- The sacrificial end stop of a robot's shoulder joint. One lies at each end of a curved groove: 1,000 a year, plus spares.
- Groove: 11.2 mm wide, 6.5 mm deep, centre line at 51 mm radius, round ends. An M3 thread stands in the floor at the centre of each end.
- A steel dog, 10 mm wide with round ends, runs in the groove, 0.5 mm clear of its floor. It must be stopped when the centre of its round end is 24 mm, in a straight line, from the centre of the groove's end.
- Nothing may stand above the groove. The arm turns 1.5 mm over it.
- At rest, the motor and the arm's weight press with up to 5.1 kN. That must leave no mark.
- In a crash it must absorb 26 J and pass no more than 9 kN to the casting. It is then thrown away.

The buffer must be stiff at 5.1 kN and soft below 9 kN, so I let a short strut yield. Half-hard 3003 aluminium yields at about 145 MPa and then squashes without cracking. A section of 7 × 6 mm gives 42 × 145 = 6.1 kN. But sheet may be sold as half-hard from 115 MPa, which gives 4.8 kN and would set at rest. So it must be bought by its certificate, with a yield of 135 to 145 MPa; one sheet lasts a year. To absorb 26 J the strut, 15 mm long, has to shorten by about 3.6 mm at 7.2 kN on average. By then it has thickened to 55 mm², which takes 8 kN, and up to 9 kN as the metal hardens. That leaves little or no margin. A crash test must confirm that.

A round heel of 11 mm fills the groove's end and spreads the force there. The strut is straight and the groove is curved: over 24 mm the curve departs by 1.4 mm. A 7 mm strut has 2.1 mm of room on each side, so it clears the walls. Its tip is hollowed to 5 mm radius to fit the dog. The hollow's two corners stay sharp. A rounding of only 0.5 mm would leave 5.5 mm of its width, and the dog covers 5.5 mm of its height, so 5.1 kN would press with about 170 MPa and mark it at rest. Unrounded, 7 × 5.5 mm bears 132 MPa on average. That is barely under the 135 MPa of the softest sheet, and the pointed corners bear less than the middle, so before it is made, a trial in a press at 5.1 kN must show that no mark is left.

At 6 mm thick it lies 0.5 mm below the surface. Crushed, it swells to about 6.9 mm and stands 0.4 mm above it until it is replaced; the arm still clears it by 1.1 mm. One countersunk M3 screw only keeps it in place. Laser cutting from sheet makes it cheap to replace.

The part in FreeCAD (millimetres):

```python
"""Large stop buffer."""

import math
import FreeCAD as App
import Part
from FreeCAD import Vector

CLEAR = {3: 3.4, 4: 4.5, 5: 5.5, 6: 6.6, 8: 9, 10: 11}
SINK = {3: 6.9, 4: 9.1}                         # for ISO 10642
J2_BUFFER = (24, 7, 6)
STOP = 10
BUFFER_HEEL = 11

size = J2_BUFFER

length, wide, thick = size
heel, stop, side = BUFFER_HEEL / 2, STOP / 2, wide / 2

# Only at the heel: the hollow needs its whole width to bear on the dog
fillet = 0.5
cy = side + fillet
cx = math.sqrt((heel + fillet) ** 2 - cy ** 2)
on_heel = Vector(cx, cy, 0) * (heel / (heel + fillet))
to_heel = Vector(-cx, -cy, 0).normalize()
middle = Vector(cx, cy, 0) + (to_heel + Vector(0, -1, 0)).normalize() * fillet
tip = length - math.sqrt(stop ** 2 - side ** 2)


def below(p):
    """The point mirrored to the other side of the x axis."""
    return Vector(p.x, -p.y, p.z)


side_start = Vector(cx, side, 0)
side_end = Vector(tip, side, 0)
outline = Part.Wire([
    Part.Arc(on_heel, Vector(-heel, 0, 0), below(on_heel)).toShape(),
    Part.Arc(below(on_heel), below(middle), below(side_start)).toShape(),
    Part.LineSegment(below(side_start), below(side_end)).toShape(),
    Part.Arc(below(side_end), Vector(length - stop, 0, 0), side_end).toShape(),
    Part.LineSegment(side_end, side_start).toShape(),
    Part.Arc(side_start, middle, on_heel).toShape(),
])
plate = Part.Face(outline).extrude(Vector(0, 0, thick))

# Countersunk screw hole
sink = SINK[3] / 2
screw = Part.makeCylinder(CLEAR[3] / 2, thick + 2, Vector(0, 0, -1))
head = Part.makeCone(0, sink, sink, Vector(0, 0, thick - sink))

result = plate.cut(screw).cut(head)
Part.show(result)
```
